- The visible body of a giant insect's feeler, seen from a few metres and within reach of hands.
- Datum: the pivot, with distances along the feeler.
- An 8 mm spring steel rod carries it: straight to 115 mm, a 31° bend of 380 mm radius, 20 mm straight, then a bend of 880 mm radius the same way, ending at about 678 mm.
- A flexible sleeve, 49.5 mm across, covers the rod from 70 to 92 mm and is bonded to this part's end face.
- Swings about 10° each way, 20 times a minute.
- Bears its own weight and wind. Visitors may bend it, and it must not hurt them.
- Outdoors; 40 a year.

People will grab this part, so it should be soft and should follow the rod when bent. Foam moulded directly on the rod does both and needs no fastening. A coat of silicone keeps out rain.

The foam starts at 92 mm, where the sleeve ends, with a diameter of 50 mm: just enough face for the 49.5 mm sleeve. It tapers to 16 mm at 707 mm, following the rod's curve. That carries it about 28 mm past the steel. Foam alone there could still hurt someone: a push squeezes soft foam nearly flat, and behind it would stand the square-cut end of an 8 mm rod, which, curved as it is, springs back only about 1 mm for every 4 N of an end-on push. So a rubber ball, 16 mm across and with an 8 mm hole to its centre, is bonded on the rod's end before the foam is moulded. It puts 8 mm of rubber in front of the steel, spreads a push over up to four times the area, and leaves about 4 mm of foam round it and 20 mm ahead of it. Whether the tip is then soft enough against a face must be tried on the first piece.

Fourteen segments, marked by grooves 1 mm deep, make it read as an insect's feeler. They are shallow enough to leave plenty of foam over the rod. The taper keeps weight near the pivot, where it loads the drive least.

CAD program (CadQuery, mm):

```python
"""Antenna."""

from math import cos, radians, sin
import cadquery as cq


def polar(radius, angle):
    return radius * cos(radians(angle)), radius * sin(radians(angle))


FOLDS = {"antenna": (24, 8, 22, 2)}
FEELER_PATH = [(115, -31, 380), (20, -24, 880)]  # feed, bend, radius
FEELER_BOSS = (70, 76, 52)  # the mound that it grows out of: length from the pivot, and diameters
FEELER_ROOT = FEELER_BOSS[0] + FOLDS["antenna"][2]
FEELER_ROWS = [(FEELER_ROOT, 25), (135, 22), (300, 18), (530, 15), (677, 12), (707, 8)]  # distance along it, radius
FEELER_SEGMENTS, FEELER_NOTCH = 14, 1
FEELER_ROD = 8
FEELER_CAP = 16  # a rubber ball, bonded on the rod's end before the foam is moulded
HOLDER_D = 22


def blend(keys, rows, key):
    """The row at key, on curves that pass through the given rows and never overshoot them."""
    rates = [[(v - u) / (kb - ka) for u, v in zip(a, b)] for a, b, ka, kb in zip(rows, rows[1:], keys, keys[1:])]
    slopes = [rates[0], *([2 * p * q / (p + q) if p * q > 0 else 0 for p, q in zip(a, b)] for a, b in zip(rates, rates[1:])), rates[-1]]
    k = max(i for i in range(len(rates)) if i == 0 or keys[i] <= key)
    h = keys[k + 1] - keys[k]
    t = (key - keys[k]) / h
    return [(1 + 2 * t) * (1 - t) ** 2 * a + t * (1 - t) ** 2 * h * p + t * t * (3 - 2 * t) * b + t * t * (t - 1) * h * q for a, b, p, q in zip(rows[k], rows[k + 1], slopes[k], slopes[k + 1])]


def read_off(rows, key):
    return blend([r[0] for r in rows], rows, key)[1]


def turtle(steps, start=(0, 0), heading=0):
    """A path in the XY plane from steps of feed, bend (+ to the left) and radius."""
    path = cq.Workplane("XY").moveTo(*start)
    for feed, bend, radius in steps:
        path = path.polarLine(feed, heading)
        chord = polar(2 * radius * sin(radians(abs(bend) / 2)), heading + bend / 2)
        path = path.tangentArcPoint(chord, relative=True)
        heading += bend
    return path.wire().val()


def feeler_form():
    """It narrows a little between its segments."""
    path, sections, count = turtle(FEELER_PATH), [], 3 * FEELER_SEGMENTS
    length = path.Length()
    for k in range(count + 1):
        along = FEELER_ROOT + (FEELER_ROWS[-1][0] - FEELER_ROOT) * k / count
        at, radius = along / length, read_off(FEELER_ROWS, along) - FEELER_NOTCH * (k % 3 == 0 and 0 < k < count)
        plane = cq.Plane(origin=path.positionAt(at), xDir=(0, 0, 1), normal=path.tangentAt(at))
        sections.append(cq.Workplane(plane).circle(radius).val())
    return cq.Workplane(obj=cq.Solid.makeLoft(sections))


def feeler_core_path():
    (feed, *first), (link, bend, radius) = FEELER_PATH
    return turtle([(feed + HOLDER_D / 2, *first), (link, bend + 2, radius)], (-HOLDER_D / 2, 0))


def make_antenna_core():
    return cq.Workplane("YZ", origin=(-HOLDER_D / 2, 0, 0)).circle(FEELER_ROD / 2).sweep(feeler_core_path())


form, core = feeler_form(), make_antenna_core()
cap = cq.Workplane("XY").sphere(FEELER_CAP / 2).translate(feeler_core_path().positionAt(1))

result = form.cut(core).cut(cap)
```
